A servo motor drives a greased reducer through this plate, which must centre the motor and keep the grease in. From the joint's axis:

- The housing has a 116 mm H7 bore, 12 deep, a flat face round it, and M6 threads on a 132 circle at 70, 110, 250 and 290°.
- The motor has a 110 mm square flange, a 95 mm pilot 5 high, and holes for M8 screws on a 130 circle at 45° to its sides. Its face must stand 18 mm off the housing's face.
- A 35 mm gear sleeve on the motor's shaft runs through the middle at up to 3300 rpm.

At one of its places, the plate sits down a well 156 mm across. The motor weighs 7.5 kg, may hang level and gives 14.4 N m at peak. Fitters must be able to change it without disturbing the plate, and to grease the gear with the motor on. Each robot has two; we build 600 a year.

Everything that matters here is round and on one axis, so the plate is turned from 6061-T6 in two chuckings. It is 148 mm across, which leaves 4 mm all round in the well.

A spigot of 115.98 mm, 9 long, centres it in the housing, and a 95 mm recess, 5.5 deep, takes the motor's pilot. A pocket in the spigot's end holds a 35 × 52 × 7 lip seal on the gear's sleeve. A groove round the spigot takes an O-ring of 2 mm cord. Together they close both ways out for the grease.

The plate's own screws sit at 62 mm from the centre line, so their 10 mm heads clear the motor's flange by 2 mm. The motor has separate M8 threads and comes off alone.

The grease port starts beside the flange, at 66 mm radius, and slants inward at 40° to come out in the spigot's end face. An M6 plug shuts it.

The model, in build123d:

```python
"""Motor plate."""

import math
from typing import NamedTuple
from build123d import *

LEAD_IN = 0.6  # chamfer on seats and spigots
PILOT_SLIP = 0.02  # what the spigot's diameter is under its bore, to centre the motor on its reducer: h6 in H7
PITCH = {3: 0.5, 4: 0.7, 5: 0.8, 6: 1, 8: 1.25, 10: 1.5, 12: 1, 16: 2, 36: 1.5}  # M12 and M36 are fine threads, for fittings
CLEAR = {3: 3.4, 4: 4.5, 5: 5.5, 6: 6.6, 8: 9, 10: 11, 16: 18}


class Servo(NamedTuple):
    """An AC servo motor: square frame, flange, pilot and bolt circle, shaft and key, the lengths of its three sections, its plugs."""
    frame: float
    flange: float
    pilot: float
    lip: float
    pcd: float
    screw: int
    shaft: float
    reach: float
    key: float
    stator: float
    brake: float
    encoder: float
    cap: float
    plug: tuple  # height, width, length, and the power plug from the face


def evenly(count, first=0.0):
    return tuple(first + k * 360 / count for k in range(count))


LARGE = Servo(110, 12, 95, 5, 130, 8, 19, 45, 6, 130, 45, 35, 90, (46, 26, 44, 112))
MAIN_SEAL = (35, 52, 7)
GLAND_DEPTH = 1.5
GLAND_W = 2.7
HUB_D = 150
HUB_BORE = 116
PLATE_T, PLATE_SPIGOT, PLATE_PCD, PLATE_ANGLES = 18, 9, 132, (70, 110, 250, 290)
VENT_R, VENT_SLANT = 66, 40  # grease port through a motor plate, beside the motor


class Holes(NamedTuple):
    """Holes that enter a face, whose normal points out of the metal.
    kind: "through", "tap" (blind), "tap through", "ream" (blind), "ream through", "sink" (flat floor) or "seat" (a fit, with a lead-in)."""
    face: Plane
    spots: list
    d: float
    depth: float
    kind: str = "through"


CENTRE = [(0, 0)]


def polar(r, angle):
    return r * math.cos(math.radians(angle)), r * math.sin(math.radians(angle))


def circle_of(pcd, angles):
    return [polar(pcd / 2, a) for a in angles]


def broken(outline):
    """The outline with a chamfer at each corner that carries a third number."""
    points = []
    for before, (r, z, *size), after in zip(outline[-1:] + outline[:-1], outline, outline[1:] + outline[:1]):
        for other in (before, after) if size else ():
            share = size[0] / math.dist((r, z), other[:2])
            points.append((r + (other[0] - r) * share, z + (other[1] - z) * share))
        points += [] if size else [(r, z)]
    return points


def outline_of(points, radii=None, plane=Plane.XY):
    """A closed outline; radii: one for each corner, or one for all."""
    radii = radii if isinstance(radii, (list, tuple)) else [radii] * len(points)
    with BuildSketch() as sketch:
        with BuildLine():
            Polyline(*points, close=True)
        make_face()
        for point, radius in zip(points, radii):
            if radius:
                fillet(sketch.vertices().sort_by_distance((*point, 0))[0], radius)
    flat = sketch.sketch.face()
    return plane * (flat if flat.normal_at().Z > 0 else -flat)


def section(points, radii=None, plane=Plane.XY):
    """An outline of (radius, height), standing on the plane and ready to revolve about its normal."""
    return outline_of(broken(points), radii, Plane(plane.origin, x_dir=plane.x_dir, z_dir=-plane.y_dir))


def spun(points, radii=None, plane=Plane.XY):
    with BuildPart() as body:
        revolve(section(points, radii, plane), Axis(plane.origin, plane.z_dir))
    return body.part


def pilot_depth(holes):
    """How deep the drill's full diameter goes."""
    return holes.depth + {"tap": 2.5 * PITCH.get(holes.d, 0), "ream": 1}.get(holes.kind, 0)


def drill(*sets):
    """Takes these holes out of the piece that is being built."""
    for holes in sets:
        r, depth = holes.d / 2, holes.depth
        wall = [(r + LEAD_IN, 0), (r, -LEAD_IN)] if holes.kind == "seat" else [(r, 0)]
        floor = [(0, -depth)]
        if holes.kind in ("tap", "ream"):
            core = r - (PITCH[holes.d] / 2 if holes.kind == "tap" else 0.1)
            floor = [(core, -depth), (core, -pilot_depth(holes)), (0, -pilot_depth(holes) - core * math.tan(math.radians(20)))]
        cutter = spun([(0, 0), *wall, (r, -depth), *floor])
        add([holes.face.location * Pos(*spot) * cutter for spot in holes.spots], mode=Mode.SUBTRACT)


FLAT = Plane.XY
C = LEAD_IN
PLATE_OUTLINE = [(22, MAIN_SEAL[2] - PLATE_SPIGOT), (MAIN_SEAL[1] / 2, MAIN_SEAL[2] - PLATE_SPIGOT), (MAIN_SEAL[1] / 2, -PLATE_SPIGOT, C), ((HUB_BORE - PILOT_SLIP) / 2, -PLATE_SPIGOT, C), ((HUB_BORE - PILOT_SLIP) / 2, 0),
                 (HUB_D / 2 - 1, 0, C), (HUB_D / 2 - 1, PLATE_T, 1), (LARGE.pilot / 2, PLATE_T, C), (LARGE.pilot / 2, PLATE_T - LARGE.lip - 0.5), (22, PLATE_T - LARGE.lip - 0.5, C)]
PLATE_HOLES = dict(motor=Holes(FLAT.offset(PLATE_T), circle_of(LARGE.pcd, evenly(4, 45)), 8, PLATE_T, "tap through"),
                   screws=Holes(FLAT.offset(PLATE_T), circle_of(PLATE_PCD, PLATE_ANGLES), CLEAR[6], PLATE_T))
PLATE_RING_Z = -PLATE_SPIGOT / 2
PLATE_GROOVE = (HUB_BORE / 2 - GLAND_DEPTH, PLATE_RING_Z - GLAND_W / 2, PLATE_RING_Z + GLAND_W / 2)  # radius of its floor, from, to
VENT = Plane(Pos(-VENT_R, 0, PLATE_T) * Rot(0, -VENT_SLANT, 0))
VENT_HOLES = [Holes(VENT.offset(3), CENTRE, 5, 6 + (PLATE_T + PLATE_SPIGOT) / math.cos(math.radians(VENT_SLANT))), Holes(VENT.offset(3), CENTRE, 6, 15, "tap")]


def turned(outline, *holes, groove=None):
    with BuildPart() as piece:
        revolve(section(outline), Axis.Z)
        if groove:
            r, low, high = groove
            revolve(section([(r, low), (r + 5, low), (r + 5, high), (r, high)]), Axis.Z, mode=Mode.SUBTRACT)
        drill(*holes)
    return piece.part


result = turned(PLATE_OUTLINE, *PLATE_HOLES.values(), *VENT_HOLES, groove=PLATE_GROOVE)
```
